- Fastens the plastic tube of a water-jet thruster to the metal mount inside it, at the stern of a rescue board.
- Datum: the shoulder on the tube where its neck begins, 28 mm from the hull's flat stern.
- Neck: 138.6 mm across at the shoulder, 138.1 at its end, with a wall of 2.9 mm at the holes. Behind the shoulder the tube is 141.6 mm across.
- Six holes of 6.4 mm, 60° apart, pass the neck 15 mm from the shoulder. Behind them the mount has M6 threads.
- The jet is turned slightly upward near the tube's far end, which presses the tube down with 24 N, 230 mm from the screws. Add knocks against quays.
- Hands and ropes slide over it.
- Always wet, often with salt water.
- 1,000 a year.

The jet's force asks little: 24 N at 230 mm is 5.5 N m over six M6 screws. The screw heads are the problem. A countersunk M6 head needs a cone 3.4 mm deep, and the neck is only 2.9 mm thick. A metal ring takes the cones instead. It is closed and stands 0.3 mm clear of the neck at the screws, so it does not clamp the plastic: the six shanks hold the neck like pins. They are tightened to about 1.5 N m only, with threadlocker, as a much harder pull would bend the ring inward.

So the ring is 4.5 mm thick at its crown. It thins to 2.9 mm at both edges, so ropes ride over it, and the outer edges are broken by 0.4 mm. The middles of the screw heads lie 0.6 mm under the crown, because the ring falls away around them, by up to 0.53 mm at their rims. Heads only 0.2 mm under the crown would stand up to 0.3 mm proud there, where hands and ropes slide. The cones are thus 4 mm deep, which leaves about half a millimetre under them.

It is 27.5 mm wide and covers the whole neck, which stops 0.5 mm short of the stern too. The full 28 mm from shoulder to stern would leave no room for the scatter of the moulded tube and hull: the ring could meet the stern before its holes meet the threads. The bore of 139 mm slides over the neck with 0.2 mm to spare at the shoulder, and a small chamfer at that end helps it on.

It is turned from 6061-T6 tube, which wastes less than solid bar, then drilled in a jig so that the six holes meet the mount's threads, and anodised against salt water.

The model, in CadQuery:

```python
"""Collar. Z runs along the tube's axis from its far end toward the hull: the shoulder is at Z = 238, the stern at Z = 266."""

import cadquery as cq

CLEARANCE = {3: 3.4, 4: 4.5, 5: 5.5, 6: 6.6}  # ISO 273, medium
SINK = 0.6  # the middles of the countersunk heads lie so far under the crown, which falls by 0.53 at their rims
STERN = -554
OUTLET = -820
TUBE_L = STERN - OUTLET
NECK_AT = 238
COLLAR_IN, COLLAR_EDGE, COLLAR_CROWN, COLLAR_CHAMFER, COLLAR_AT, COLLAR_SCREWS = 69.5, 72.4, 74, 0.4, 253, range(0, 360, 60)
COLLAR_END = TUBE_L - 0.5  # ends with the neck, and leaves room for the scatter of tube and hull


def radial(angle, radius, z):
    """A place on a round piece, with its Z axis pointing outward."""
    return cq.Location((0, 0, 0), (0, 0, 1), angle) * cq.Location((radius, 0, z), (0, 1, 0), 90)


def turned(profile):
    """A solid of revolution from (radius, z) points."""
    return cq.Workplane("XZ").polyline(profile).close().revolve(360, (0, 0, 0), (0, 1, 0))


def sink_d(thread):
    """The countersink for an ISO 10642 head."""
    return 2.24 * thread + 2 * SINK


def countersunk(thread, depth):
    r, top = CLEARANCE[thread] / 2, sink_d(thread) / 2
    return turned([(0, 1), (top + 1, 1), (r, r - top), (r, -depth), (0, -depth)])


collar = (
    cq.Workplane("XZ")
    .moveTo(COLLAR_EDGE, NECK_AT)
    .lineTo(COLLAR_IN + 0.5, NECK_AT)
    .lineTo(COLLAR_IN, NECK_AT + 0.5)
    .lineTo(COLLAR_IN, COLLAR_END)
    .lineTo(COLLAR_EDGE, COLLAR_END)
    .threePointArc((COLLAR_CROWN, (NECK_AT + COLLAR_END) / 2), (COLLAR_EDGE, NECK_AT))
    .close()
    .revolve(360, (0, 0, 0), (0, 1, 0))
    .edges(cq.selectors.RadiusNthSelector(-1))
    .chamfer(COLLAR_CHAMFER)
)

screw = countersunk(6, 6).val()
for a in COLLAR_SCREWS:
    collar = collar.cut(cq.Workplane(obj=screw.moved(radial(a, COLLAR_CROWN, COLLAR_AT))))

result = collar
```
